Cooling air enters a substation's transformer room through two door louvres. Design the slat that fills them.

- Depths count inward from the door's outer face.
- The slat spans 364 mm between two upright frame bars of aluminium. Their flat inner faces run from 4 mm outside the door's face to 26 mm inside it, and the slat stays within that depth.
- Each louvre holds 17 slats at 37 mm pitch, in an opening 634 mm high.
- Each louvre passes 480 m3/h, drawn by a small fan, so resistance must be low.
- Falling rain must not get through, and water must run off outward. A mesh 30 mm behind the door's face stops wires and insects.
- It stands outdoors from -25 to +40 C, in wind of 20 m/s.
- 10,200 a year.

Rain has to meet metal on every path while the air keeps a wide one. I make the slat a flattened Z that rises inward at about 40 degrees, so water runs back out. It is 40 mm high on a 37 mm pitch, so neighbours overlap by 3 mm and no level path leads between them. The front lip hangs 12 mm as a drip edge; the rear lip stands up 6 mm against drops blown up the slope.

The narrowest gap between slats is about 18 mm. Sixteen gaps of 18 x 364 mm give 0.105 m2, so 480 m3/h passes at 1.3 m/s.

At 10,200 a year, one section sawn to length pays for an extrusion die. 6063 extrudes well at 1.5 mm and can be tack-welded to the aluminium bars. Wind hardly loads it: 240 Pa on 364 x 40 mm is 3.5 N. The section is 27.5 mm deep, inside the bars' 30 mm.

The part in build123d (millimetres):

```python
"""Louvre slat."""

from build123d import *

LIGHT_T = 1.5
LOUVRE_W = 440
LOUVRE_RIM = 38


def outline(points):
    area = sum(a[0] * b[1] - a[1] * b[0] for a, b in zip(points, [*points[1:], points[0]]))
    with BuildSketch() as sketch:
        Polygon(*(points if area > 0 else points[::-1]), align=None)
    return sketch.sketch


def folded(points, thickness, radius=None):
    """Section of bent sheet. The points run along one face, with the metal on their left (on their right if the thickness is negative)."""
    radius = radius or abs(thickness)
    face = [Vector(p) for p in points]
    ways = [(b - a).normalized() for a, b in zip(face, face[1:])]
    lefts = [Vector(-w.Y, w.X) for w in (ways[0], *ways, ways[-1])]
    back = [p + (a + b) * (thickness / (1 + a.dot(b))) for p, a, b in zip(face, lefts, lefts[1:])]
    inside, outside = [], []
    for p, q, a, b in zip(face[1:], back[1:], ways, ways[1:]):
        hollow = a.cross(b).Z * thickness < 0
        inside.append(p if hollow else q)
        outside.append(q if hollow else p)
    sharp = outline([(p.X, p.Y) for p in face + back[::-1]])
    with BuildSketch() as sketch:
        add(sharp)
        for bends, size in ((inside, radius), (outside, radius + abs(thickness))):
            fillet([v for v in sketch.vertices() if any((Vector(v) - p).length < 1e-4 for p in bends)], size)
    return sketch.sketch


def prism(sketch, axis, start, end, mode=Mode.ADD):
    """Extrudes a sketch along X (drawn in y, z), Y (drawn in x, z) or Z (drawn in x, y)."""
    low, high = sorted((start, end))
    plane = {"X": Plane.YZ.offset(low), "Y": Plane.XZ.offset(-high), "Z": Plane.XY.offset(low)}[axis]
    extrude(plane.location * sketch, high - low, dir=plane.z_dir, mode=mode)


with BuildPart() as part:
    prism(folded([(-3, -20), (-3, -8), (23, 14), (23, 20)], -LIGHT_T, 9), "X", LOUVRE_RIM - LOUVRE_W / 2, LOUVRE_W / 2 - LOUVRE_RIM)

result = part.part
```
